Four small motors in a floor robot, two for wheels and two for side brushes, start their gear trains with the same part.

- Shaft: 2 mm, knurled, with a 0.4 mm flat from 2.2 to 7.4 mm above the motor's face. The motor's own boss rises 1.7 mm.
- It drives an acetal gear of 48 teeth, module 0.5, pressure angle 20°, shifted inward by 0.35 module. That gear lies 15.0 mm away, from 3.4 to 6.4 mm above the motor's face.
- Reduction is 4 : 1.
- Worst torque is 20 mN m, with a wheel motor stalled. Highest speed is 8,500 rpm, greased.
- It must stay on the shaft without a separate fastener.
- 200,000 are needed a year.

A quarter of 48 teeth is 12. At 20° that few would be undercut unless shifted out by about 0.3 module; the mating gear allows 0.35, and the pinion takes it.

At stall the teeth carry 20 mN m / 3 mm = 6.7 N. Over the mate's 3 mm width that is about 15 MPa, low enough for moulded nylon, which also runs quietly and wears little on acetal. A brass pinion would have to be cut piece by piece, 200,000 times a year.

The length is 4.6 mm, so it can overlap its mate by 0.8 mm at each end, and small errors in pressing it on do not narrow the mesh. The bore is D-shaped and 0.02 mm under the shaft's size. The flat carries the torque, and the knurl bites to hold the pinion in place. About 1.5 mm of nylon remains between bore and tooth roots.

The model, in CadQuery:

```python
"""Motor pinion. z = 0 is its end toward the motor, 2.6 mm above the motor's face."""

from math import acos, cos, degrees, pi, radians, sin, sqrt, tan
import cadquery as cq

FINE = 0.5
SHIFT = 0.35
PINION_T = 12
SNUG = 0.02


def polar(r, angle):
    return r * cos(radians(angle)), r * sin(radians(angle))


def gear(module, teeth):
    """Involute teeth. A pinion has a tooth on its x axis."""
    pitch, pressure = module * teeth / 2, radians(20)
    base, root, tip = pitch * cos(pressure), pitch - module * (1.25 - SHIFT), pitch + module * (1 + SHIFT)

    def half(r):
        roll = acos(base / max(r, base))
        return degrees((pi / 2 + 2 * SHIFT * tan(pressure) - 0.1) / teeth + tan(pressure) - pressure - tan(roll) + roll)

    middle = base + 0.4 * (tip - base)
    sketch = cq.Workplane("XY").moveTo(*polar(root, half(root) - 360 / teeth))
    for k in range(teeth):
        turn = k * 360 / teeth
        sketch = (
            sketch.lineTo(*polar(root, turn - half(root)))
            .lineTo(*polar(base, turn - half(base)))
            .threePointArc(polar(middle, turn - half(middle)), polar(tip, turn - half(tip)))
            .lineTo(*polar(tip, turn + half(tip)))
            .threePointArc(polar(middle, turn + half(middle)), polar(base, turn + half(base)))
            .lineTo(*polar(root, turn + half(root)))
        )
    return sketch.close()


def d_hole(d, flat=0.4):
    x = d / 2 - flat
    y = sqrt((d / 2) ** 2 - x**2)
    return cq.Workplane("XY").moveTo(x, -y).lineTo(x, y).threePointArc((-d / 2, 0), (x, -y)).close()


result = gear(FINE, PINION_T).extrude(4.6).cut(d_hole(2 - SNUG).extrude(4.6))
```
